To count fractions of a crank turn on a 40:1 dividing head, a spring-loaded index pin drops into circles of 15, 16, 17, 18, 19 and 20 equally spaced holes; the crank can set it between 28 and 63 mm from the axis. Taking the plate's seat as datum, a 42 mm face with a 21.96 mm spigot and three M4 threads at 16.5 mm radius, the pin's 2.96 mm tip stops 3 mm in front of it, while a fixed 5 mm stop pin at 27.5 mm radius reaches 3 mm in from behind and may shift 0.5 mm radially when backlash is taken up. A 49 mm sector ring turns on the front face, the index pin carries up to 6 Nm about the axis, coolant and chips are always present, and 400 a year are needed.

The plate needs 105 holes in true angular position and a front face that a sector can sweep. I turn a C45 steel disc, 128 x 7 mm, and drill it on a machining centre. That is accurate enough: a hole 0.05 mm out at 30 mm radius is 5.7 minutes at the crank, and 5.7/40 = 0.14 minutes at the spindle.

The circles step from 30 to 60 mm radius by 6 mm, which leaves 3 mm of steel between rings. The innermost holes clear the sector ring by 4 mm. Holes are 3 mm for the 2.96 mm tip, which enters 4 mm.

The three screws are countersunk so that the sector passes over them. Three slots in the back, 3 mm deep, fit the stop pin closely across but are 7 mm long radially, so backlash can be taken up with the stop engaged. They lie midway between holes of the 15 circle, with 2.3 mm of steel left beside them.

The part in CadQuery (millimetres):

```python
"""Hole plate."""

import cadquery as cq

CLOSE = 0.03
CLEARANCE = {4: 4.5, 5: 5.5, 6: 6.6, 8: 9, 10: 11}
COUNTERSINK = {4: 9.4, 5: 11.4}
SPIGOT_D = 22
PLATE_D, PLATE_BACK, PLATE_FACE, PLATE_HOLE, PLATE_ANGLE = 128, 85, 92, 3, 246
CIRCLES = {15: 30, 16: 36, 17: 42, 18: 48, 19: 54, 20: 60}  # holes: radius
PLATE_SCREW_R = 16.5
STOP_CIRCLE = 27.5
STOP_D = 5
STOP_IN = 3
STOP_SLOT = (STOP_D + 2, STOP_D + CLOSE)  # radial, as take-up moves the plate

thick = PLATE_FACE - PLATE_BACK
plate = (
    cq.Workplane("XY")
    .circle(PLATE_D / 2)
    .circle(SPIGOT_D / 2)
    .extrude(thick)
    .edges(cq.selectors.RadiusNthSelector(-1))
    .chamfer(0.5)
)

for holes, r in CIRCLES.items():
    plate = (
        plate.faces(">Z")
        .workplane(origin=(0, 0, 0))
        .polarArray(r, 0, 360, holes)
        .hole(PLATE_HOLE)
    )

plate = (
    plate.faces(">Z")
    .workplane(origin=(0, 0, 0))
    .polarArray(PLATE_SCREW_R, 0, 360, 3)
    .cskHole(CLEARANCE[4], COUNTERSINK[4], 90)
)

stop_slots = (
    cq.Workplane("XY")
    .polarArray(STOP_CIRCLE, 90 - PLATE_ANGLE, 360, 3)
    .slot2D(*STOP_SLOT)
    .extrude(STOP_IN)
)

result = plate.cut(stop_slots)
```
